A chain idler in a vehicle's hull is clamped at the height that tensions its chain. Its bolt passes through a slot in the back of an upright channel. This piece sits inside the channel and takes the bolt's end.

- Channel: 34 mm wide inside, inner bends of 3 mm radius, slot 16.5 mm wide.
- Bolt: M16, turned from the idler's side, where alone a spanner fits. It reaches 17 mm past the channel's inner back face.
- Jack screw: M10, pressing down from above, 8 mm from that face, with up to 4.3 kN.
- The chain pushes the idler up with up to 8.5 kN; the clamp shares this with the screw.
- 150 a year.

Nobody can hold a nut in there, so the piece must be a nut that can't turn. It is a block 32 mm wide and 40 high: half its diagonal is 25.6 mm and the channel's half width only 17, so it jams against the walls instead of spinning.

Between the bends the channel's back is flat for 34 − 2·3 = 28 mm, and a plain block 26 mm wide would lie flat on it while it stands square.

But the bolt turns the block as it tightens. After 3° two opposite corners of the plain block would meet the bends, and only at 12° would the walls stop it. It would be clamped on two corners, which bed in and slacken the bolt. So the block is 32 mm wide, with 3.5 mm chamfers along the two upright edges that face the bends. The walls stop it at 3°, its back still 0.5 mm short of the bends, and it bears on 4.25 mm at either side of the slot, over 40 mm of height.

At 16 mm thick, it gives the M16 thread one diameter, and the bolt comes just through. The jack screw then presses on the middle of the top edge.

C45 keeps thread and edge from bruising. The block is sawn from flat bar, chamfered, tapped and zinc-coated.

The part in CadQuery (millimetres):

```python
"""Idler slider. The idler's bolt clamps it to the channel, and a jack screw holds it down against the chain. Its face at z = 0 lies on the channel's back, and y is up."""

import cadquery as cq

SLIDER, BEND_CHAMFER = (32, 40, 16), 3.5  # the walls stop it from turning before its back meets the channel's bends

slider = (
    cq.Workplane("XY")
    .box(*SLIDER, centered=(True, True, False))
    .faces("<Z").edges("|Y").chamfer(BEND_CHAMFER)
    .faces(">Z").workplane(origin=(0, 0, SLIDER[2])).hole(16)
)

result = slider
```
